The rod joins an air cylinder's piston to the plate that carries the tool. Sizes are from its piston end; 5,000 a year.

- 0 to 5 mm: sits in a 16 mm socket of the piston, sealed by an O-ring 13 x 1.5. An M8 screw enters 12 mm and clamps with 15 kN.
- 47.7 mm: the plate's flat back, with a 10.5 mm hole. An M10 screw clamps with 16 kN through only 5.5 mm of plate and reaches 19.5 mm into the rod.
- Between them it slides in a lined 16 mm bush and a polyurethane lip seal. With the piston retracted, the cover's outer face is at 39.7 mm. The seal is fitted over the plate end.
- A 13 mm spanner must hold the rod during tightening.
- Hard stops put 6.65 kN through it, both ways, for 5 million strokes.

The plate end decides the material. There the screw's bore, the spanner flats and the relief at their shoulders leave about 86 mm². Clamping plus the knock is 22.65 kN, or 263 MPa, which is more than annealed 303 stainless can hold. Tempered 420 can. The rod is turned and tapped from both ends, the flats are milled, and the 15.97 mm running diameter is ground.

With 5.5 mm of plate the M10 screw would be very short and lose its preload easily. A plain 10.3 mm bore, 6 mm deep ahead of the thread, stretches its free length to 11.5 mm and still leaves 13.5 mm of thread engaged.

The flats are 5 mm long and stop 1 mm short of the end, so the rod bears on a whole ring. They stay 2 mm outside the cover when retracted. Shallow 30° ramps lead the seal's lips over their shoulders.

At the piston end, the O-ring groove starts 1.4 mm in and squeezes the cord by 22%.

CAD program (OpenSCAD, mm):

```openscad
// Piston rod. The piston's end is z = 0.

$fn = 96;
eps = 0.01;

STROKE = 15;
COVER_T = 15;
BARREL_L = 34;
YOKE_GAP = 8;  // front cover to yoke, retracted
BODY_L = 2 * COVER_T + BARREL_L;
EDGE = 0.3;  // chamfer at the mouth of a hole
LEAD_ANGLE = 30;  // lead-in for seals
LEAD_SLOPE = tan(LEAD_ANGLE);
DRILL_POINT = 140;
M8 = [8, 1.25, 6.8];
M10 = [10, 1.5, 8.5];
SPIGOT_L = 3.7;  // each cover reaches so far into the barrel
SPIGOT_END = COVER_T + SPIGOT_L;
ORING_GROOVE_W = 2;
ORING_GLAND = 1.17;  // squeezes the cord by 22%
CUSHION_SEAT_DEPTH = 2;
ROD_D = 16;
ROD_PLAY = 0.03;  // off each rod, for an f8 fit
CUSHION_T = 3;  // stands 1 proud, and gives 0.7 under the hardest knock
CUSHION_SEAT = SPIGOT_END - CUSHION_SEAT_DEPTH;
PISTON_REST = CUSHION_SEAT + CUSHION_T;  // from either end of the body
PISTON_T = BODY_L - 2 * PISTON_REST - STROKE;
ROD_SOCKET_DEPTH = 5;
ROD_START = PISTON_REST + PISTON_T - ROD_SOCKET_DEPTH;
ROD_END = BODY_L + YOKE_GAP;
ROD_L = ROD_END - ROD_START;
ROD_LEAD = 0.8;
ROD_LAND = 1.4;  // behind the O-ring groove
ROD_FLATS_AF = 13;  // ISO 21287 spanner size
FLATS_L = 5;
FLATS_BACK = FLATS_L + 1;  // they stop short of the end, so that each rod bears on a whole ring
ROD_RELIEF = 0.4;  // leads the rod seal's lips over the shoulders of the flats
ROD_REAR_TAP = [14, 17];  // depth of thread and of core hole
ROD_FRONT_TAP = [22, 25];
STRETCH_D = 10.3;  // plain bore ahead of the M10 thread, which doubles the yoke screw's free length
STRETCH_L = 6;

// A blind hole with the drill's point, from z = 0 downward.
module drilled(d, depth) {
    point = d / 2 / tan(DRILL_POINT / 2);
    rotate_extrude()
        polygon([[0, eps], [d / 2, eps], [d / 2, -depth], [0, -depth - point]]);
}

// A core hole and its thread, chamfered at the mouth, from z = 0 downward.
module tapped(size, depths) {
    r = size[0] / 2;
    drilled(size[2], depths[1]);
    rotate_extrude()
        polygon([[0, eps], [r + EDGE + eps, eps], [r, -EDGE], [r, -depths[0]], [0, -depths[0]]]);
}

// What is cut from a rod to hold it while its screw is tightened.
module spanner_flats(rod_l, across) {
    for (a = [0, 180])
        rotate([0, 0, a])
            translate([across / 2, -across / 2, rod_l - FLATS_BACK])
                cube([across, across, FLATS_L]);
}

module rod_blank() {
    r = (ROD_D - ROD_PLAY) / 2;
    groove = ROD_D / 2 - ORING_GLAND;
    shoulder = ROD_L - FLATS_BACK;
    ramp = ROD_RELIEF / LEAD_SLOPE;
    rotate_extrude()
        polygon([
            [0, 0], [r - EDGE, 0], [r, EDGE],
            [r, ROD_LAND], [groove, ROD_LAND],
            [groove, ROD_LAND + ORING_GROOVE_W], [r, ROD_LAND + ORING_GROOVE_W],
            [r, shoulder - ramp], [r - ROD_RELIEF, shoulder], [r, shoulder + ramp],
            [r, ROD_L - ROD_LEAD], [r - ROD_LEAD * LEAD_SLOPE, ROD_L], [0, ROD_L]
        ]);
}

difference() {
    rod_blank();
    rotate([180, 0, 0])
        tapped(M8, ROD_REAR_TAP);
    translate([0, 0, ROD_L]) {
        tapped(M10, ROD_FRONT_TAP);
        drilled(STRETCH_D, STRETCH_L);
    }
    spanner_flats(ROD_L, ROD_FLATS_AF);
}
```
